- Turns with a drone's motor and draws cooling air through it. Datum: the flat top of the motor's bell on its axis, Z upward.
- The bell is 109 mm in diameter. Four air holes of 21 mm lie on a 36 mm radius.
- Posts rise from the bell to Z = 14: two of 18 mm at X = ±30, two of 11.4 mm at Y = ±23, and a central hub of 36 mm. Ribs 6 mm wide join the hub to the larger posts.
- Two fixing posts, 7 mm wide with M3 threads, end at Z = 7, at Y = ±46.
- Propeller blades swing from Z = 15 upward.
- Speed up to 2,500 rpm. Half the motors turn each way, and all take the same piece.
- 320,000 pieces a year.

Air has to leave the bell's holes and be thrown outward, whichever way the motor turns. Straight radial vanes do that for both directions. Eighteen of them hang under a flat ring, from radius 43 to 65, which is 10.5 mm beyond the bell's edge. They end 0.5 mm above the bell, so little air slips back beneath them.

The ring is 132 mm across and 2 mm thick and lies on the two fixing posts. With vanes every 20 degrees, both posts fall midway between two vanes. Openings about 1 mm wider than the taller posts, and a slot for the ribs, let it drop straight over the hub.

Its rim runs at 17 m/s, and ρv² gives only 0.4 MPa, so strength is no issue. I mould it in glass-filled nylon, which keeps the thin ring stiff. All vanes point one way and need no slides.

The part in CadQuery (millimetres):

```python
"""Cooling cover, drawn from the motor's seat: the top of the bell, Z = 0 in the brief, lies here at Z = 66."""

import cadquery as cq

DRAFT = 1.0
SIDES = (1, -1)
BELL_TOP = 66
FAN_D = 132
FAN_Z = 73
FAN_VANES = 18
FAN_SCREW_Y = 46
BLADE_PIVOT = 30
CLAMP_SCREW_Y = 23


def level(z):
    return cq.Workplane("XY", origin=(0, 0, z))


BELL_POSTS = [(s * BLADE_PIVOT, 0, 18) for s in SIDES] + [(0, s * CLAMP_SCREW_Y, 11.4) for s in SIDES]

cover = (
    cq.Workplane("XZ")
    .polyline([(18.5, FAN_Z), (FAN_D / 2, FAN_Z), (FAN_D / 2 - 0.1, FAN_Z + 2), (18.5, FAN_Z + 2)])
    .close()
    .revolve(360, (0, 0, 0), (0, 1, 0))
    .faces(">Z")
    .edges(cq.selectors.RadiusNthSelector(-1))
    .fillet(1)
)

cover = cover.cut(level(FAN_Z).rect(2 * BLADE_PIVOT, 8).extrude(2))
for x, y, d in BELL_POSTS:
    cover = cover.cut(level(FAN_Z).center(x, y).circle((d + 1.4) / 2).extrude(2))
cover = cover.cut(
    level(FAN_Z).pushPoints([(0, s * FAN_SCREW_Y) for s in SIDES]).circle(3.4 / 2).extrude(2)
)

vane_start, vane_end = 43, FAN_D / 2 - 1
vanes = (
    level(FAN_Z)
    .workplane(invert=True)
    .polarArray((vane_start + vane_end) / 2, 0, 360, FAN_VANES)
    .rect(vane_end - vane_start, 1.6)
    .extrude(FAN_Z - BELL_TOP - 0.5, taper=DRAFT)
)

result = cover.union(vanes)
```
